Two mitre gears in a robot's wrist should mesh with 0.12 mm of backlash, but machining errors add up differently in each wrist. The fitter corrects this by moving one gear along its axis with this part. It lies between a flat aluminium face and the flange of the gear's bearing housing. The flange is 72 mm across, the housing's body under it 55.96 mm, and four M4 screws pass through on a 64 mm circle. Further down the body an O-ring lies in a groove and, until it is squeezed in its seat, stands out to 57 mm. The nominal gap is 0.5 mm. The teeth have a 20° pressure angle, a 35° spiral and a 45° pitch cone. With two places in every robot, 800 are fitted a year.

The fitter needs a choice of thicknesses, each flat and exact. Rolled stainless shim stock has both as bought and does not rust in the joint. Laser cutting suits it, because one program cuts every thickness of the set.

Steps of 0.05 mm are fine enough: each changes the backlash by 2 × 0.05 × tan 20° / cos 35° × sin 45° = 0.03 mm, a quarter of the 0.12 mm wanted. The nominal shim is 0.5 mm thick, so there is room to correct both ways.

The ring covers the whole flange, 72 mm outside, so the flange does not bend when the screws are tightened. The bore of 56.1 mm passes over the body with little play and centres the shim. Four 4.5 mm holes leave 1.7 mm of metal on either side. The ring is closed, so it cannot slip out, and a change means drawing the housing. The O-ring comes off before the shim and goes on after it, because the bore is 0.9 mm smaller and its edge would cut the rubber.

The part in FreeCAD (millimetres):

```python
"""Short shim."""

import math
import FreeCAD as App
import Part
from FreeCAD import Vector


def polar(r, angle):
    return r * math.cos(math.radians(angle)), r * math.sin(math.radians(angle))


def ring(circle, count, first=0):
    return [polar(circle / 2, first + 360 * k / count) for k in range(count)]


WIDE_SLIP = 0.1
SHORT_SEAT = 56
SHIM = 0.5
SHORT_CARTRIDGE_OUTSIDE = 72
SHORT_POINTS = ring(64, 4, 45)
SHORT_CARTRIDGE_HOLE = 4.5

blank = Part.makeCylinder(SHORT_CARTRIDGE_OUTSIDE / 2, SHIM)
bore = Part.makeCylinder((SHORT_SEAT + WIDE_SLIP) / 2, SHIM + 2, Vector(0, 0, -1))
holes = [Part.makeCylinder(SHORT_CARTRIDGE_HOLE / 2, SHIM + 2, Vector(x, y, -1)) for x, y in SHORT_POINTS]

result = blank.cut([bore] + holes)
Part.show(result)
```
